Four posts of a balance's draught shield need tying together at the top by a part that also guides three sliding glass doors.

Datum: post tops as height 0, the midpoint between the front post holes as origin, y to the rear. The posts are tapped M4 at (±82.5, 0) and (±77.5, 165). The side doors, 3 mm thick, stand at x = ±83 to ±86 with their tops at -0.9, from y = 4.5 to 172. They slide 127.5 mm back, then tip and press up with about 0.6 N. The top door, 3 x 144 x 176 mm and 190 g, runs on this part from y = 2 and slides 135 mm back, where it would tip; the cover frame's roof, 0.7 mm above the glass, holds it down.

A cover frame's four bosses, 6 mm across, come down to -4 at (±76, 38) and (±76, 123), to be screwed from below. Keep a loading opening of 138 x 151 mm, centred at y = 81.5. Doors must slide with under 3 N. 2,500 a year.

Overhanging glass presses on its guides here, so friction picks the material: acetal, injection moulded, with no lubricant near the sample.

A 2.5 mm plate lies on the posts. Under it, pairs of 1.7 mm walls, 8 mm deep, form 3.6 mm grooves for the side doors. Their roots have 0.9 mm radii, and the doors end 0.9 mm below the plate, so the glass edge clears them until an open door tips; then it bears on the radii.

The opening leaves a 3 mm ledge under each long edge of the top door. Ribs 2.8 mm high keep it straight with 0.3 mm of play; they stay just below the glass's upper face. A tongue at the back carries the door as far as y = 188, which shortens its overhang.

Four cups take the frame's bosses, with 2 mm floors for the screws. A wall round the opening hides the grooves and stiffens the plate.

CAD program (CadQuery, mm):

```python
"""Top rail. The inner half of the top frame: it ties the posts and guides all three doors, on acetal so that they can't wedge.

The origin is the balance's, at bench level: the brief's datum lies at (0, -78, 325) here.
"""

from math import radians, tan
import cadquery as cq

SIDES = (-1, 1)
UP = (0, 0, 1)
DOWN = (0, 0, -1)
GLASS, PLAY = 3, 0.3
DOOR_X = 83
FRONT_POST, FRONT_PORT = (75, -84, 89.5, -70), (82.5, -78)
REAR_POST, REAR_PORT = (70, 80, 82.5, 94), (77.5, 87)
POST_SCREWS = [(s * x, y) for x, y in (FRONT_PORT, REAR_PORT) for s in SIDES]
POST_TOP = 325
FRAME_Z = 316
WINDOW, WINDOW_Y = (138, 151), 3.5
RAIL_TOP = 327.5
TOP_DOOR_HALF, TOP_DOOR_Y = 72, (-76, 100)
TOP_GUIDES, TOP_GUIDE_W = [(-72, -46), (-34, 39), (51, 81), (93, 110)], 1.6  # ribs between the screws
FRAME_SCREWS, CUP_Z = [(s * 76, y) for s in SIDES for y in (-40, 45)], 319
RAIL_ROOT = 0.9


def rounded(x0, y0, x1, y1, radius):
    """A rectangular face between two corners, with all its corners rounded."""
    return (
        cq.Sketch()
        .push([((x0 + x1) / 2, (y0 + y1) / 2)])
        .rect(x1 - x0, y1 - y0)
        .reset()
        .vertices()
        .fillet(radius)
    )


def window(grow, radius):
    """The window's outline, wider by grow on each side."""
    x, y = WINDOW[0] / 2 + grow, WINDOW[1] / 2 + grow
    return rounded(-x, WINDOW_Y - y, x, WINDOW_Y + y, radius)


def peg(x, y, z, d, length, draft):
    """A drafted boss or core pin, d across at its tip z; it runs up by length, or down if that is negative."""
    root = d / 2 + abs(length) * tan(radians(draft))
    return cq.Solid.makeCone(d / 2, root, abs(length), cq.Vector(x, y, z), cq.Vector(*(UP if length > 0 else DOWN)))


def level(z):
    return cq.Workplane("XY", origin=(0, 0, z))


outer, back, guide = DOOR_X + GLASS + PLAY + 1.7, TOP_DOOR_Y[1], TOP_DOOR_HALF + PLAY
outline = (
    level(FRAME_Z)
    .placeSketch(rounded(-outer, FRONT_POST[1] + 1, outer, back - 1, 7))
    .extrude(RAIL_TOP - FRAME_Z)
    .union(
        level(FRAME_Z)
        .placeSketch(rounded(-guide - TOP_GUIDE_W, back - 7, guide + TOP_GUIDE_W, TOP_GUIDES[-1][1], 0.6))
        .extrude(RAIL_TOP - FRAME_Z)
    )
)

# the plate is trimmed to its outline once the walls' roots are rounded
rail = level(POST_TOP).rect(3 * outer, 3 * back).extrude(RAIL_TOP - POST_TOP)
rail = rail.union(level(POST_TOP).placeSketch(window(1.8, 5.8)).extrude(FRAME_Z - POST_TOP, taper=0.5))

# door guides, back wall and screw cups
door_guides = (
    level(POST_TOP)
    .placeSketch(
        rounded(DOOR_X - PLAY - 1.7, FRONT_POST[3] + 1.5, DOOR_X - PLAY, REAR_POST[1] - 1.5, 0.5),
        rounded(outer - 1.7, FRONT_POST[3] + 1.5, outer, back - 8, 0.5),
    )
    .extrude(-8, taper=0.6)
    .mirror("YZ", union=True)
)
back_wall = (
    level(POST_TOP)
    .placeSketch(rounded(-TOP_DOOR_HALF, back - 2.8, TOP_DOOR_HALF, back - 1, 0.5))
    .extrude(-8, taper=0.6)
)
rail = rail.union(door_guides).union(back_wall)
for x, y in FRAME_SCREWS:
    rail = rail.union(cq.Workplane(obj=peg(x, y, CUP_Z, 12.6, POST_TOP - CUP_Z, 1)))
rail = rail.edges(
    cq.selectors.BoxSelector((-outer - 1, -back, POST_TOP - 0.01), (outer + 1, back, POST_TOP + 0.01))
).fillet(RAIL_ROOT)
rail = rail.intersect(outline)

top_guides = (
    level(RAIL_TOP)
    .placeSketch(*[rounded(guide, front, guide + TOP_GUIDE_W, rear, 0.6) for front, rear in TOP_GUIDES])
    .extrude(GLASS - 0.2)
    .mirror("YZ", union=True)
)
rail = rail.union(top_guides)
for x, y in FRAME_SCREWS:
    rail = rail.cut(cq.Workplane(obj=peg(x, y, CUP_Z + 2, 7, RAIL_TOP - CUP_Z - 2, 1)))
rail = rail.cut(level(RAIL_TOP).placeSketch(window(0, 4)).extrude(FRAME_Z - RAIL_TOP, taper=-0.6))
rail = rail.cut(level(CUP_Z).pushPoints(FRAME_SCREWS).circle(1.6).extrude(RAIL_TOP - CUP_Z))
rail = rail.cut(level(CUP_Z).pushPoints(POST_SCREWS).circle(2.25).extrude(RAIL_TOP - CUP_Z))

result = rail
```
